This plate joins a gantry's column to its travelling carriage. Datum: the column's axis, X across the track, Y along it.
- Above: a box column, 760 (X) by 500 (Y) outside, with 12 mm walls. Its stiffeners stand 90 mm out from the walls.
- Below: a flat deck with sixteen M24 threads, at X ±87 and ±261 on Y ±305, and at Y ±87 and ±261 on X ±435. Two 16 mm dowels stand at X ±435, Y 0.
- Cables rise through a deck opening of 400 by 240 on the axis.
- A drive unit on a plate of 150 (X) by 260 (Y) must lift straight out at X −517.5, Y −445.
- Moments: 40 kN m across the track and 45 kN m along it.
- Indoors; people brush past it.
- 12 a year.

The bolts lie outside the column, so the plate has to reach past them. At 960 by 700 it leaves 45 mm from each outer bolt row to the edge and covers the stiffeners' ends.

Taking each moment on the four bolts of one side, the pull is 40,000 / (0.915 × 4) = 11 kN one way and 45,000 / (0.655 × 4) = 17 kN the other. Even their sum is small for an M24.

It is S355, plasma cut from 30 mm plate. Welding pulls it out of flat, and the grinder has only 0.5 mm to take. So after welding and stress relief it is straightened, then ground and drilled, and ends at 29.5 mm. An opening of 560 by 320 clears the cables.

The drive unit would foul one corner by 37.5 by 35 mm. A notch of 50 by 45 lets it pass. All four corners have it, so the plate fits either way round. The upper rim is broken by 0.5 mm for hands. So are the eight upright outer edges at the notches: with the rim alone broken, each would stay sharp for nearly the plate's whole thickness, just where people brush past.

The part in build123d (millimetres):

```python
"""Column foot."""

from build123d import *

def grid(dx, dy, x=0, y=0):
    """The four corners of a hole pattern."""
    return [(x + i * dx / 2, y + j * dy / 2) for i in (-1, 1) for j in (-1, 1)]


def row(pitch, n, middle=0):
    return [middle + (k - (n - 1) / 2) * pitch for k in range(n)]


CLEAR = {2: 2.4, 2.5: 2.9, 3: 3.4, 4: 4.5, 5: 5.5, 6: 6.6, 8: 9, 10: 11, 12: 13.5, 16: 17.5, 20: 22, 24: 26}
GRIND = 0.5
EDGE_BREAK = 0.5  # on the long cut edges that a hand meets
COLUMN_FOOT = (960, 700)
FOOT_NOTCH = (100, 90)
COLUMN_FOOT_T = 30 - GRIND
FOOT_BOLTS = [(x, y) for y in (-305, 305) for x in row(174, 4)] + [(x, y) for x in (-435, 435) for y in row(174, 4)]
FOOT_DOWELS = [(-435, 0), (435, 0)]


def plate(outline, t, z=0, r=0, on=Plane.XY, mode=Mode.ADD):
    with BuildSketch(on.offset(z)) as shape:
        with BuildLine():
            Polyline(*outline, close=True)
        make_face()
        if r:
            fillet(shape.vertices(), r)
    extrude(shape.sketch, amount=t, dir=on.z_dir, mode=mode)


def slab(w, h, t, x=0, y=0, **more):
    plate([(x - w / 2, y - h / 2), (x + w / 2, y - h / 2), (x + w / 2, y + h / 2), (x - w / 2, y + h / 2)], t, **more)


def window(w, h, t, x=0, y=0, r=25):
    slab(w, h, t, x, y, r=r, mode=Mode.SUBTRACT)


def rounds(d, spots, z0, z1, on=Plane.XY, mode=Mode.ADD):
    with Locations(*[on.location * Pos(x, y, (z0 + z1) / 2) for x, y in spots]):
        Cylinder(d / 2, abs(z1 - z0), mode=mode)


def holes(d, spots, z0, z1, on=Plane.XY):
    rounds(d, spots, z0, z1, on, Mode.SUBTRACT)


def break_rim(p, *sides):
    """Breaks a plate's outline on the faces that look these ways."""
    chamfer([edge for way in sides for edge in p.faces().sort_by(Axis((0, 0, 0), way))[-1].outer_wire().edges()], EDGE_BREAK)


Z = Vector(0, 0, 1)

with BuildPart() as p:
    slab(*COLUMN_FOOT, COLUMN_FOOT_T)
    for corner in grid(*COLUMN_FOOT):  # the travel drive lifts out past one of these
        window(*FOOT_NOTCH, COLUMN_FOOT_T, *corner, r=15)
    window(560, 320, COLUMN_FOOT_T, r=60)
    holes(CLEAR[24], FOOT_BOLTS, 0, COLUMN_FOOT_T)
    holes(16, FOOT_DOWELS, 0, COLUMN_FOOT_T)
    chamfer(p.edges().filter_by(Axis.Z).sort_by(SortBy.DISTANCE)[-8:], EDGE_BREAK)  # the upright outer edges at the notches, farthest from the axis
    break_rim(p, Z)

result = p.part
```
